All control units of a 48 V carrier, about 2 kg, sit on one removable mount that must also draw heat from two motor controllers in a closed body without a fan. It rests on four M8 posts at (±208, ±64), measured across and along from their centre. M4 screw positions: each controller, a 72 x 156 pattern about (±120, -17); contactor, 60 apart across at (0, 33); main fuses, 96 across at (-38, -138); small fuses, 58 across at (56, -138) and (0, -9); receiver, 58 along at (184, 0). A circuit board stands on six press-in standoffs, 4.2 mm across, at (±53, -70 ±39) and (0, -70 ±39). The walls are 454 mm apart, and there is room from -175 to 85 lengthwise. The carrier shakes on rough ground. 300 a year.

Heat picks the material: aluminium conducts about three times as well as mild steel, so the whole plate spreads what the two controllers give off through their bases. 5052-H32 sheet needs no paint indoors, and bare metal gives the controllers better contact.

At 4.76 mm the plate takes nearly seven turns of M4 thread, so every unit screws straight down and no nut has to be held underneath. The same thickness grips the six standoffs in reamed holes.

The outline is 444 x 234 mm with rounded corners, about as wide as the room allows, with 5 mm left at each wall. A larger face sheds more heat, and all units can be fitted and wired on the bench before the plate is lowered in. Four 9 mm holes give its M8 screws some play over the welded posts. The laser cuts the outline; the small holes are then drilled, tapped or reamed.

The model, in OpenSCAD:

```openscad
// Controller plate. Spreads the controllers' heat; tapped M4, and reamed for the board's standoffs.
//
// x runs across and y along, from the carrier's middle: the centre of the four posts is at (0, -198). The underside is z = 0.

$fn = 96;

PLATE = 4.76;
CLEAR_M8 = 9;
TRAY_W = 444;
TRAY_L = 234;
TRAY_Y = -235;
TRAY_R = 8;
SIDES = [-1, 1];
TRAY_POSTS = [for (side = SIDES, y = [-262, -134]) [side * 208, y]];
CONTROLLER_AT = [[-120, -215], [120, -215]];
CONTROLLER_HOLES = [72, 156];
CONTACTOR_AT = [0, -165];
CONTACTOR_HOLES = 60;
FUSE_AT = [-38, -336];
FUSE_HOLES = 96;
CONTROL_FUSES_AT = [[56, -336], [0, -207]];
CONTROL_FUSE_HOLES = 58;
RECEIVER_AT = [184, -198];
RECEIVER_HOLES = 58;
BOARD_AT = [0, -268];
BOARD_HOLES = [106, 78];
SCREW_D = 4;
STANDOFF_D = 4.2;

// The four corners of a rectangular hole pattern.
function corners_of(size, at = [0, 0]) =
    [for (i = SIDES, j = SIDES) at + [i * size[0] / 2, j * size[1] / 2]];

BOARD_FIXING = concat(
    corners_of(BOARD_HOLES),
    [for (end = SIDES) [0, end * BOARD_HOLES[1] / 2]]
);
BOARD_SCREWS = [for (p = BOARD_FIXING) BOARD_AT + p];
TRAY_SCREWS = concat(
    [for (at = CONTROLLER_AT, p = corners_of(CONTROLLER_HOLES, at)) p],
    [for (s = SIDES) CONTACTOR_AT + [s * CONTACTOR_HOLES / 2, 0]],
    [for (s = SIDES) FUSE_AT + [s * FUSE_HOLES / 2, 0]],
    [for (at = CONTROL_FUSES_AT, s = SIDES) at + [s * CONTROL_FUSE_HOLES / 2, 0]],
    [for (s = SIDES) RECEIVER_AT + [0, s * RECEIVER_HOLES / 2]]
);

module holes(points, d) {
    for (p = points)
        translate(p) circle(d = d);
}

linear_extrude(height = PLATE)
    difference() {
        translate([0, TRAY_Y])
            offset(r = TRAY_R)
                square([TRAY_W - 2 * TRAY_R, TRAY_L - 2 * TRAY_R], center = true);
        holes(TRAY_POSTS, CLEAR_M8);
        holes(TRAY_SCREWS, SCREW_D);
        holes(BOARD_SCREWS, STANDOFF_D);
    }
```
